Ring and little finger of an electric prosthetic hand are aluminium bars, 5 mm wide, that need a common support. Behind them a carrier offers a flat, tilted up by 37 degrees from the fingers' upper faces. Measured from the corner where these planes meet, the carrier takes M3 screws 5.4 mm up the flat, at 0, 8.25 and 16.5 mm across the hand, and the fingers lie at 0 and 16.5 mm, with holes for 2 mm rivets 4.1 and 16.1 mm ahead. At worst the ring finger's tip, 53.6 mm ahead and 26.4 mm below, is pushed open with 141 N, or the little finger's, 38 mm ahead and 12 mm below, with 200 N. A glove covers everything, and the volume is 600 a year.

Each finger pulls on a thin cantilever, and the ring finger is the worse case. At the rear rivet hole 141 N act on a lever of 56 mm, which is 7.9 N m.

One strip, 2.5 mm thick, carries both fingers on two tongues. A tongue is 12 mm wide there, or 9.9 mm beside the hole: 7.9 N m / 10.3 mm³ = 765 MPa. Soft steel would yield. So the strip is C45, laser-cut, annealed after the cut, because the laser leaves hard edges that could crack in the bend, and bent soft, then hardened and tempered to about 1,300 MPa.

Both tongues bend in one stroke, with a 4 mm inside radius that soft C45 takes without cracking. A notch with rounded corners parts them at the flange. The holes lie close to the bend, so they are drilled after it and stay round. Toward their tips, where the moment falls, the tongues narrow to 9 mm. Blackening alone hardly stops rust, so the blackened steel is oiled before it goes under the glove.

The part in CadQuery (millimetres):

```python
"""Finger bracket. The tongues' underside is z = 0, and they point to -x.

x = 0 is the corner between the bracket's own upper faces. The corner between the carrier's flat and the fingers' upper faces lies at x = 0.84.
The ring finger's middle is y = 36, the little finger's y = 52.5.
"""

from math import asin, cos, degrees, radians, sin, tan
import cadquery as cq


def polar(r, angle, about=(0, 0)):
    return (about[0] + r * cos(radians(angle)), about[1] + r * sin(radians(angle)))


FINGER_T = 5
RING_Y = 33.5
LITTLE_Y = 50
FLAT_ANGLE = 45
BRACKET_T, BRACKET_BEND_R, FLANGE_FROM, FLANGE_TO = 2.5, 4, -4.6, 3.8
BRACKET_SCREWS_Y = (36, 44.25, 52.5)
BRACKET_HOLE = 3.2
TONGUE_W = 12
TONGUE_TIP_W = 9
TONGUE_SLOPE = 8
RIVETS_AT = (3.3, 15.3)
RIVET_HOLE = 2.1

TONGUES_Y = (RING_Y + FINGER_T / 2, LITTLE_Y + FINGER_T / 2)
BRACKET_BEND = FLAT_ANGLE - TONGUE_SLOPE
BEND_SETBACK = BRACKET_BEND_R * tan(radians(BRACKET_BEND / 2))


def tongue(y):
    """A tongue from the bend outward, with the bend's corner at x = 0."""
    root, tip = -RIVETS_AT[0], -RIVETS_AT[1]
    taper = degrees(asin((TONGUE_W - TONGUE_TIP_W) / 2 / (root - tip)))
    root_x, root_y = polar(TONGUE_W / 2, 90 + taper, (root, 0))
    tip_x, tip_y = polar(TONGUE_TIP_W / 2, 90 + taper, (tip, 0))
    return (
        cq.Workplane("XY", origin=(0, y, 0))
        .moveTo(-BEND_SETBACK, TONGUE_W / 2)
        .lineTo(root, TONGUE_W / 2)
        .tangentArcPoint((root_x, root_y), relative=False)
        .lineTo(tip_x, tip_y)
        .threePointArc((tip - TONGUE_TIP_W / 2, 0), (tip_x, -tip_y))
        .lineTo(root_x, -root_y)
        .tangentArcPoint((root, -TONGUE_W / 2), relative=False)
        .lineTo(-BEND_SETBACK, -TONGUE_W / 2)
        .close()
        .pushPoints([(-at, 0) for at in RIVETS_AT])
        .circle(RIVET_HOLE / 2)
        .extrude(BRACKET_T)
    )


def flange():
    """The flange from the bend on, with the bend's corner at x = 0."""
    first, last = TONGUES_Y[0] - TONGUE_W / 2, TONGUES_Y[1] + TONGUE_W / 2
    middle = (first + last) / 2
    end = FLANGE_TO - FLANGE_FROM
    slope = radians(BRACKET_BEND)
    plane = cq.Plane(
        origin=(0, 0, BRACKET_T),
        xDir=(cos(slope), 0, sin(slope)),
        normal=(-sin(slope), 0, cos(slope)),
    )
    plate = (
        cq.Workplane(plane)
        .moveTo((BEND_SETBACK + end) / 2, middle)
        .rect(end - BEND_SETBACK, last - first)
        .pushPoints([(-FLANGE_FROM, y) for y in BRACKET_SCREWS_Y])
        .circle(BRACKET_HOLE / 2)
        .extrude(-BRACKET_T)
        .edges(cq.selectors.ParallelDirSelector(plane.zDir))
        .edges(">X")
        .fillet(1)
    )
    notch = (
        cq.Workplane(plane)
        .center(BEND_SETBACK, middle)
        .placeSketch(
            cq.Sketch()
            .rect(1.2, TONGUES_Y[1] - TONGUES_Y[0] - TONGUE_W)
            .vertices()
            .fillet(0.5)
        )
        .extrude(-BRACKET_T)
    )
    return plate.cut(notch)


bend_z = BRACKET_T + BRACKET_BEND_R
bends = (
    cq.Workplane("YZ", origin=(-BEND_SETBACK, 0, 0))
    .pushPoints([(y, BRACKET_T / 2) for y in TONGUES_Y])
    .rect(TONGUE_W, BRACKET_T)
    .revolve(BRACKET_BEND, (0, bend_z, 0), (-1, bend_z, 0))
)

result = flange().union(bends)
for y in TONGUES_Y:
    result = result.union(tongue(y))
```
